The front wheel of each robot track turns on a stub axle fixed in the side wall. It must slide along the wall to set the track's slack, and then be locked by one pupil with one spanner.

From the wall's outer face, outward positive:
- Wall and backing plate reach from 0 to -3.8 mm. Both have a horizontal slot of 10 x 3.4 mm with 1 mm corner radii.
- A spacer stands from 0 to 15.7 mm. Its bore is 4.1 mm, opening at the outer end to 4.97 mm in a 90° countersink.
- Two ball bearings of 5 mm bore have their end faces at 16 and 38 mm. The inner rings are 6.2 mm in outside diameter.
- Room: to 48 mm outside, and 10 mm inside the plate.

Track and weight together load the wheel with up to 34 N at 27 mm. Dry, dusty rooms. Quantity: 8,000 a year.

A shoulder screw does this: cold-headed from C10C wire, which suits 8,000 stepped parts a year, with a rolled thread and zinc plating.

The journal is ground to 4.97 mm and is 22.6 mm long, which gives the bearings 0.6 mm of end float. A 6 mm collar under the 9.5 mm head touches only the inner ring.

Inward, the journal drops to a 4 mm shank through a 45° cone. The cone leads the axle through both bearings and then seats in the spacer's countersink, so tightening clamps the spacer and not the bearings. At the cone the load bends the shank with 34 x 11.8 / 6.28 = 64 MPa; 1 N m on the nut adds about 100.

The shank ends in 6 mm of M4 thread for a nut inside the wall. Two flats, 3.2 mm apart and 9.5 mm long, run in the slots. They stop the axle turning, so one spanner is enough.

The part in FreeCAD (millimetres):

```python
"""Idler axle, for the front wheel.

Names ending in _Y count outward from the robot's middle, where the wall's outer face is at 66.
The part itself has its collar's face on z = 0 and its head toward +z, so that wall face lies at z = -38.3.
"""

import FreeCAD as App
import Part
from FreeCAD import Vector

SHEET = 1.9  # thickness of the wheel's two discs, which hold the bearings
EDGE_BREAK = 0.3
TRACK_Y = 93
WHEEL_GAP = 17
DISC_Y = (TRACK_Y - WHEEL_GAP / 2 - SHEET, TRACK_Y + WHEEL_GAP / 2)  # inner faces of the inner and outer disc
WHEEL_OUT_Y = DISC_Y[1] + SHEET
BEARING_FLANGE_T = 0.6
BEARINGS_Y = (DISC_Y[0] - BEARING_FLANGE_T, WHEEL_OUT_Y + BEARING_FLANGE_T)
AXLE_HEAD_D, AXLE_HEAD_H, AXLE_COLLAR_D, AXLE_COLLAR_H = 9.5, 1.5, 6, 0.4
AXLE_JOURNAL_D = 4.97
AXLE_SHANK_D = 4
AXLE_FLOAT = 0.6
AXLE_CONE = (AXLE_JOURNAL_D - AXLE_SHANK_D) / 2  # 45 degrees: it leads the journal into the bearings, and seats in the spacer's nose
AXLE_TIP_Y = 57.5
AXLE_FLATS = 3.2
AXLE_FLATS_L = 9.5
AXLE_JOURNAL_L = BEARINGS_Y[1] - BEARINGS_Y[0] + AXLE_FLOAT
AXLE_L = BEARINGS_Y[1] + AXLE_FLOAT / 2 - AXLE_TIP_Y


def axle_profile():
    """(r, z) from the tip to the head; the collar's face is z = 0."""
    top = AXLE_COLLAR_H + AXLE_HEAD_H
    return [(0, -AXLE_L), (AXLE_SHANK_D / 2 - 0.5, -AXLE_L), (AXLE_SHANK_D / 2, 0.5 - AXLE_L), (AXLE_SHANK_D / 2, -AXLE_JOURNAL_L - AXLE_CONE), (AXLE_JOURNAL_D / 2, -AXLE_JOURNAL_L),
            (AXLE_JOURNAL_D / 2, 0), (AXLE_COLLAR_D / 2, 0), (AXLE_COLLAR_D / 2, AXLE_COLLAR_H), (AXLE_HEAD_D / 2, AXLE_COLLAR_H), (AXLE_HEAD_D / 2, top - EDGE_BREAK), (AXLE_HEAD_D / 2 - EDGE_BREAK, top), (0, top)]


def turned(profile):
    points = [Vector(r, 0, z) for r, z in profile]
    face = Part.Face(Part.makePolygon(points + points[:1]))
    return face.revolve(Vector(0, 0, 0), Vector(0, 0, 1), 360)


blank = turned(axle_profile())
flats = [Part.makeBox(AXLE_SHANK_D, AXLE_SHANK_D, AXLE_FLATS_L, Vector(-AXLE_SHANK_D / 2, y, -AXLE_L))
         for y in (-AXLE_FLATS / 2 - AXLE_SHANK_D, AXLE_FLATS / 2)]
axle = blank.cut(flats)

result = axle.removeSplitter()
Part.show(result)
```
